- Job: stands on a bare concrete floor and carries one levelling screw of a machine tool.
- Datum: floor level, on the screw's axis.
- The screw has a plain round tip, 30 mm across and 15 mm long, with a 2 mm chamfer. Above the tip it is 36 mm across and threaded.
- The underside of the machine's casting is 70 mm above the floor. The pad and the exposed tip must fit below it, with room to lower the machine a little.
- The screw turns on the pad under load, and the pad must not wander off it.
- Load: 13.2 t on eight pads is 16 kN each; allow 33 kN while only half of them bear.
- Keep the pressure on the concrete under 2.5 N/mm².
- Surroundings: coolant and oil on the floor.
- Quantity: 320 a year.

Floor pressure sets the diameter. At 33 kN, a 150 mm disc presses with 33,000 / 17,670 = 1.9 N/mm².

The pad is 35 mm high, half the room under the casting. A socket 30.5 mm across and 10 mm deep takes the 30 mm tip loosely, so the screw can turn but cannot walk off. The thread starts 5 mm above the pad's top.

25 mm of steel remain under the socket. The chamfered tip bears on a 26 mm circle, which makes 33,000 / 531 = 62 N/mm², easy for C45. The rim can be thinner because bending fades outward, so the top slopes from 70 mm across down to an 18 mm edge. The slope also sheds coolant.

Every surface is round about one axis, so the pad is a slice of bar turned from both sides, then blackened.

CAD program (OpenSCAD, mm):

```openscad
// Levelling pad.

$fn = 192;

FOOT_PAD_D = 150;
FOOT_PAD_H = 35;

// Profile as (radius, z), revolved about Z
rotate_extrude()
    polygon([
        [0, 0],
        [FOOT_PAD_D / 2, 0],
        [FOOT_PAD_D / 2, 18],
        [35, FOOT_PAD_H],
        [15.25, FOOT_PAD_H],
        [15.25, FOOT_PAD_H - 10],
        [0, FOOT_PAD_H - 10]
    ]);
```
